- Holds a tool hose away from a robot's forearm, so that the loop beyond it hangs free.
- Datum: the first of two 6.6 mm holes in a 6 mm steel bracket. The second is 18 mm further out.
- The hose, in a 15 mm conduit, is tied on at 40 mm and at 175 mm from the datum, in line with the holes.
- The screws come through the bracket from the far side.
- Load: allow 200 N at the outer tie if the hose snags.
- Indoors, with wood dust.
- 400 a year.

Two ties and two screws in one line need no more than a straight bar. It is sawn from 16 mm square S235, tapped and painted.

- Length is 202 mm, which leaves 15 mm beyond the outer tie and 12 mm behind the first screw.
- The two M6 threads go right through. An M6 × 20 screw enters 14 mm and does not reach the hose side.
- The weakest section is at the second thread, where 10 mm of width remains. A snag bends it with 200 N × 157 mm / (10 × 16² / 6 mm³) = 74 MPa, against a yield of 235 MPa.
- The flat sides sit square on the bracket, and two screws keep the bar from turning.

The model, in OpenSCAD:

```openscad
// Hose bar. The datum hole is at x = -5, and outward is -X. The bar lies on the bracket at z = 0, and the hose on its far side, z = 16.

$fn = 96;
eps = 0.01;

BAR_BOLTS = [-23, -5];  // x
BAR_SIDE = 16;
BAR_ENDS = [-195, 7];
BAR_TAPS = 6;  // M6, tapped through

difference() {
    translate([BAR_ENDS[0], -BAR_SIDE / 2, 0])
        cube([BAR_ENDS[1] - BAR_ENDS[0], BAR_SIDE, BAR_SIDE]);

    for (x = BAR_BOLTS)
        translate([x, 0, -eps])
            cylinder(d = BAR_TAPS, h = BAR_SIDE + 2 * eps);
}
```
